Under the chuck of a wafer saw, a 1.5 mm stainless cover is screwed to the flat top of an iron post that houses bearings and a motor, and the joint between them must keep out splashed water and silicon slurry. About the post's axis, the top face is 99.6 mm across, a bearing cap of 76 mm stands up from its middle, the cover has a 78 mm hole round that cap, and four M4 screws sit on an 88 mm circle. The water has no head of pressure, the parts don't move against each other, the cover should end 0.8 mm above the post, and 200 saws a year take one seal each.

Splash without pressure needs only a flat face seal. EPDM suits it, as it stands up to water for years, and it is closed-cell sponge, not solid rubber. The ring is laser cut from sheet, so 200 a year need no die.

It is to be squeezed to 0.8 mm, which lets it follow the slight waviness of a thin cover between four screws. Solid rubber keeps its volume, and friction on both faces stops so wide and thin a band from spreading: to go from 1 mm to 0.8 mm it would take some 20 MPa, or 55 kN over its 2,760 mm², and four M4 screws give about 10 kN. Closed-cell sponge gives up its own volume, and yields by half at about 0.15 MPa, or some 400 N.

With nothing to stop them at 0.8 mm, the screws would crush the sponge. So a stainless spacer ring, 7 mm across, 4.5 mm in the bore and 0.8 mm thick, goes into each of the four screw holes, which are 7.2 mm wide to take it. The spacers are pieces of their own, and four are ordered with each seal. A seal of 1 mm would be too thin: sponge sheet can be some 0.3 mm off its thickness, and a ring of 0.7 mm would leave a gap under the cover. It is cut from 1.5 mm sheet, which is still squeezed by a third where it is only 1.2 mm thick.

Its bore is 78 mm, the same as the cover's, and so clears the cap by 1 mm all round. Its outside is 99 mm, which keeps the edge 0.3 mm inside the post's rim, where the rubber is backed on both faces. That makes a band 10.5 mm wide. The 7.2 mm screw holes lie inside it with 1.4 mm of rubber toward the bore and 1.9 mm toward the rim, so each screw is sealed all round as well.

The part in build123d (millimetres):

```python
"""Cover gasket."""

from math import cos, radians, sin
from build123d import *

Z = Vector(0, 0, 1)
ADD, CUT = Mode.ADD, Mode.SUBTRACT
skin = 1.5
post_d = 104
post_h = 138
cover_bore = 78
gasket_t, gasket_gap = 1.5, 0.8  # closed-cell EPDM sponge, as cut and as squeezed
spacer_d, spacer_play = 7, 0.2  # a stainless ring round each screw, as thick as the gap, stops the cover there
cover_h = post_h + gasket_gap


def ring(circle, count, z=0, start=0):
    """Points on a bolt circle about the z axis."""
    turns = [radians(start + 360 * k / count) for k in range(count)]
    return [(circle / 2 * cos(a), circle / 2 * sin(a), z) for a in turns]


class C(float):
    """A chamfer of 45 degrees, where a sketch's corner would name its radius."""


def outline(points):
    """A sketch through corners (u, v); (u, v, radius) is rounded, and (u, v, C(size)) chamfered."""
    with BuildSketch() as sketch:
        Polygon(*[p[:2] for p in points], align=None)
        for bevelled, amount in sorted({(isinstance(p[2], C), p[2]) for p in points if len(p) > 2}):
            corners = [Vector(*p[:2]) for p in points if p[2:] == (amount,) and isinstance(p[2], C) == bevelled]
            (chamfer if bevelled else fillet)([v for v in sketch.vertices() if Vector(v) in corners], amount)
    return sketch.sketch


def turned(profile, mode=ADD):
    """Revolves corners (r, z) about the z axis."""
    revolve(Plane.XZ * outline(profile), Axis.Z, mode=mode)


def bush(outside, inside, z, mode=ADD):
    turned([(inside / 2, z[0]), (outside / 2, z[0]), (outside / 2, z[1]), (inside / 2, z[1])], mode)


def rod(starts, way, d, length, mode=ADD):
    """A cylinder from one point, or from each of a list."""
    with Locations(*[Plane(p, z_dir=way).location for p in (starts if isinstance(starts, list) else [starts])]):
        Cylinder(d / 2, length, align=(Align.CENTER, Align.CENTER, Align.MIN), mode=mode)


def bore(starts, way, d, depth):
    rod(starts, way, d, depth, CUT)


PITCH = {3: 0.5, 4: 0.7, 5: 0.8, 6: 1, 8: 1.25, 10: 1.5, 12: 1.75, 16: 2}
CLEARANCE = {3: 3.4, 4: 4.5, 5: 5.5, 6: 6.6, 8: 9, 10: 11}
COUNTERBORE = {3: 6.5, 4: 8, 5: 10, 6: 11, 8: 15}


def tapped(mouths, way, d, depth, pitch=None):
    """A thread that deep, in a core hole two pitches deeper."""
    pitch = pitch or PITCH[d]
    bore(mouths, way, d, depth)
    bore(mouths, way, d - pitch, depth + 2 * pitch)


class Holes:
    """A pattern of screws: the seats of their heads, the way they point, and the thickness that they clamp."""

    def __init__(self, d, length, grip, way, seats):
        self.d, self.length, self.grip, self.way, self.seats = d, length, grip, way, seats

    def at(self, frame):
        plane = Plane(frame)
        way = plane.from_local_coords(self.way) - plane.origin
        return Holes(self.d, self.length, self.grip, way, [plane.from_local_coords(Vector(p)) for p in self.seats])

    def only(self, *picks):
        return Holes(self.d, self.length, self.grip, self.way, [self.seats[k] for k in picks])

    def clear(self, sunk=0):
        """Clearance holes, with a counterbore that deep."""
        bore(list(self.seats), self.way, CLEARANCE[self.d], self.grip)
        if sunk:
            bore(list(self.seats), -self.way, COUNTERBORE[self.d], sunk)

    @property
    def mouths(self):
        return [Vector(p) + self.way * self.grip for p in self.seats]

    @property
    def thread_depth(self):
        """Two pitches past the screw's tip."""
        return self.length - self.grip + 2 * PITCH[self.d]

    def tap(self):
        tapped(self.mouths, self.way, self.d, self.thread_depth)

    def threads(self):
        """The same, as a bought unit lists them."""
        return [thread(False, self.d, PITCH[self.d], mouth, mouth + self.way * self.thread_depth) for mouth in self.mouths]


def thread(male, d, pitch, start, end):
    return {"male": male, "d": d, "pitch": pitch, "from": list(Vector(start)), "to": list(Vector(end))}


water_cover_holes = Holes(4, 10, skin + gasket_gap, -Z, ring(88, 4, cover_h + skin, 45))

with BuildPart() as part:
    bush(post_d - 5, cover_bore, (0, gasket_t))
    bore([(x, y, 0) for x, y, _ in water_cover_holes.seats], Z, spacer_d + spacer_play, gasket_t)

result = part.part
```
